This top plate of a bench robot's base carries the whole fore-and-aft drive and lifts off for service; 200 a year. Datum: top face, middle of front edge; (x, y) right and back, mm.
- Bay 500 x 568, top flush with the side members. The front panel's lip lies on the top from y 0 to 15. Ledges 12 below take M4 at (±240, 7.5/463/555) and hold 5 mm dowels, 6 proud, at (240, 124/434).
- M3: rails x ±38, 11 holes at 40 pitch about y 287; switch (47, 50/57); belt guard (0, 469/483).
- 3 mm rail pins: (29, 127/287/447).
- M4 tensioner: (±12, 42.5). M6 buffers: (-38, 55.5/518.5).
- M5 from below into cover blocks: (±36, 27.9/542).
- Motor below at (0, 509): 38.1 pilot, M4 on 47.14 square, face 8 under the top.
- Switch lead: (38, 40). Earth M4, underside: (207, 515).
Loads: 80 N on the table, 100 N along the belt.

The rails lie straight on this plate, so it starts as flat 6061-T6 tooling plate, 12 mm thick to come flush over the ledges. It is routed from the underside and the top keeps its stock flatness. At 499.6 mm wide it has 0.2 mm a side in the bay and lifts out freely.

The motor's face must be 8 mm under the top, so a pocket 58 mm square and 4 mm deep is cut from below, with a 38.15 mm bore for the pilot. The drive's threads go right through and are tapped in a jig. The six M4 screws are countersunk from above, so the deck is unscrewed without reaching under it. The front panel comes off first, as its lip covers the front two.

One ledge dowel enters a round hole and the other a slot that points at it, so a small error in their spacing can't jam the plate. Both seats are blind, 6.5 mm deep for 6 mm of pin. The lead's hole is 8.5 mm, to take a soft bush. The plate is painted with the rail seats masked, and also a 12 mm circle round the earth thread, as the earth lug must sit on bare metal.

The model, in FreeCAD:

```python
"""Deck."""

import FreeCAD as App
import Part
from FreeCAD import Vector

UP = Vector(0, 0, 1)
DOWN = Vector(0, 0, -1)
SIDES = (-1, 1)
PITCH = {3: 0.5, 4: 0.7, 5: 0.8, 6: 1, 8: 1.25}  # ISO 261, coarse
CLEAR = {3: 3.4, 4: 4.5, 5: 5.5, 6: 6.6, 8: 9}  # ISO 273, medium
SUNK_HEAD = 2.24  # ISO 10642, times the thread
DRILL_POINT = 0.3  # height of a 118 degree point, times the diameter
BRACKET_T = 1.9
PRESS, SLIP = 0.02, 0.02  # reamed under a pin that is pressed, over one that slips
DOWEL = 5
DOWEL_PROUD = 6
SMALL_DOWEL = 3
DOWEL_FLOOR, DOWEL_SLOT = 0.5, 2  # room under a dowel's end; play of the second dowel along its slot
LEAD_IN = 0.4
TAP_DRILL = {3: 2.5, 4: 3.3, 5: 4.2, 6: 5, 8: 6.8}
BASE_W, BASE_D = 560, 568
MEMBER_W = 30
LEDGE_SCREW_IN = 40
BASE_DOWEL_Y = (124, 434)
DECK_SCREW_Y = (7.5, 463, 555)  # from above, so that the deck lifts off the electrics
LEAD_HOLE = 8.5
DECK_T, DECK_SEAM = 12, 0.2
DECK_W = BASE_W - 2 * (MEMBER_W + DECK_SEAM)
DECK_EARTH = (207, 515)
MOTOR_HOLES = 47.14
MOTOR_WALL = 8
MOTOR_POCKET = 58
MOTOR_POCKET_R = 4.5
MOTOR_SEAT = 38.15
RAIL_W = 15
RAIL_PITCH = 40
SADDLE_L = 110
EAR_U = 68
FORK_SCREW = (-22.5, 12)
JACK_T = 10
BUFFER_D = 25
FLAG_OFFSET = 9
SWITCH_AHEAD = 15
SWITCH_SCREWS = (-9, -16)
SWITCH_CABLE_U = -247
Y_COVER_Y = (21, 547)
Y_MID = 287
PULLEY, IDLER = 222, -222
RAILS, RAIL_L = (-38, 38), 424
PINS = 160
STROKE = 151
FLAG = (-SADDLE_L / 2, -38)
END_BLOCK_SCREW = 36
NIP_SCREW_U = (-40, -26)
END_BLOCKS = {"End block": Y_COVER_Y[0] + BRACKET_T, "Cover rest": Y_COVER_Y[1] - JACK_T}


def on(face, *points):
    """Places on a face that looks the given way."""
    return [(Vector(*point), face) for point in points]


def sunk(places, depth):
    return [(point - face * depth, face) for point, face in places]


def seat(u, v, z=0):
    """A point of the Y drive: u runs to the back, v to the left."""
    return -v, Y_MID + u, z


def drilled(places, d, depth):
    return [Part.makeCylinder(d / 2, depth, point, -face) for point, face in places]


def coned(places, r, r_end, depth):
    return [Part.makeCone(r, r_end, depth, point, -face) for point, face in places]


def tapped_blind(places, thread, depth):
    """A thread, with the tap drill three pitches deeper."""
    core, floor = TAP_DRILL[thread], depth + 3 * PITCH[thread]
    return (drilled(places, thread, depth) + drilled(places, core, floor)
            + coned(sunk(places, floor), core / 2, 0, core * DRILL_POINT))


def reamed_blind(places, d, depth, spare=1):
    """A dowel's hole, with the drill a little deeper than the reamer."""
    core = round(d) - 0.2
    return (drilled(places, d, depth) + drilled(places, core, depth + spare)
            + coned(sunk(places, depth + spare), core / 2, 0, core * DRILL_POINT))


def dowel_seats(places, d, depth):
    """For a pair of dowels: a reamed hole at the first place, and at the second a slot that points at it."""
    hole, (middle, face) = places
    r, a = d / 2 + SLIP, DOWEL_SLOT / 2
    p1, p2 = middle + Vector(r, -a, 0), middle + Vector(r, a, 0)
    p3, p4 = middle + Vector(-r, a, 0), middle + Vector(-r, -a, 0)
    outline = Part.Wire([
        Part.LineSegment(p1, p2).toShape(),
        Part.Arc(p2, middle + Vector(0, a + r, 0), p3).toShape(),
        Part.LineSegment(p3, p4).toShape(),
        Part.Arc(p4, middle + Vector(0, -a - r, 0), p1).toShape(),
    ])
    slot = Part.Face(outline).extrude(face * -depth)
    return reamed_blind([hole], d + SLIP, depth) + [slot]


def countersunk(places, thread, depth):
    head = SUNK_HEAD * thread / 2
    return drilled(places, CLEAR[thread], depth) + coned(places, head, 0, head)


def lead_in(places, d):
    return coned(places, d / 2 + LEAD_IN, d / 2, LEAD_IN)


def rail_holes(length):
    count = int((length - 12) // RAIL_PITCH) + 1
    return [(k - (count - 1) / 2) * RAIL_PITCH for k in range(count)]


def drive_seat(wall):
    """The holes that a drive needs in the wall that carries it."""
    pin_v = RAILS[0] + (RAIL_W + SMALL_DOWEL) / 2
    switch_u, switch_v = FLAG[0] - STROKE - SWITCH_AHEAD, FLAG[1] - FLAG_OFFSET
    buffer_u = STROKE + EAR_U + BUFFER_D / 2
    half = MOTOR_HOLES / 2

    tools = drilled(on(UP, *[seat(u, v) for u in rail_holes(RAIL_L) for v in RAILS]), 3, wall)
    tools += drilled(on(UP, *[seat(k * PINS, pin_v) for k in (-1, 0, 1)]), SMALL_DOWEL - PRESS, wall)
    tools += drilled(on(UP, *[seat(switch_u + u, switch_v) for u in SWITCH_SCREWS]), 3, wall)
    tools += drilled(on(UP, *[seat(side * buffer_u, RAILS[-1]) for side in SIDES]), 6, wall)
    tools += drilled(on(UP, *[seat(IDLER + FORK_SCREW[0], side * FORK_SCREW[1]) for side in SIDES]), 4, wall)
    tools += drilled(on(UP, seat(PULLEY, 0)), MOTOR_SEAT, wall)
    motor_screws = [seat(PULLEY + a * half, b * half, -MOTOR_WALL) for a in SIDES for b in SIDES]
    tools += drilled(on(DOWN, *motor_screws), 4, MOTOR_WALL)
    tools += lead_in(on(DOWN, seat(PULLEY, 0, -MOTOR_WALL)), MOTOR_SEAT)

    corner = Vector(*seat(PULLEY, 0, -wall)) - Vector(MOTOR_POCKET / 2, MOTOR_POCKET / 2, 0)
    pocket = Part.makeBox(MOTOR_POCKET, MOTOR_POCKET, wall - MOTOR_WALL, corner)
    upright = [e for e in pocket.Edges if abs(e.Vertexes[0].Z - e.Vertexes[1].Z) > 1]
    tools.append(pocket.makeFillet(MOTOR_POCKET_R, upright))
    return tools


def make_deck():
    """Origin: top face, middle of the front edge."""
    deck = Part.makeBox(DECK_W, BASE_D, DECK_T, Vector(-DECK_W / 2, 0, -DECK_T))
    screw_x = BASE_W / 2 - LEDGE_SCREW_IN
    tools = drive_seat(DECK_T)
    tools += drilled(on(UP, *[seat(PULLEY + u, 0) for u in NIP_SCREW_U]), 3, DECK_T)
    tools += countersunk(on(UP, *[(side * screw_x, y, 0) for side in SIDES for y in DECK_SCREW_Y]), 4, DECK_T)
    tools += dowel_seats(on(DOWN, *[(screw_x, y, -DECK_T) for y in BASE_DOWEL_Y]), DOWEL, DOWEL_PROUD + DOWEL_FLOOR)
    tools += tapped_blind(on(DOWN, (*DECK_EARTH, -DECK_T)), 4, 7.5)
    end_holes = [(side * END_BLOCK_SCREW, y + JACK_T / 2, 0) for y in END_BLOCKS.values() for side in SIDES]
    tools += drilled(on(UP, *end_holes), CLEAR[5], DECK_T)
    tools += drilled(on(UP, seat(SWITCH_CABLE_U, RAILS[0])), LEAD_HOLE, DECK_T)
    return deck.cut(tools).removeSplitter()


result = make_deck()
Part.show(result)
```
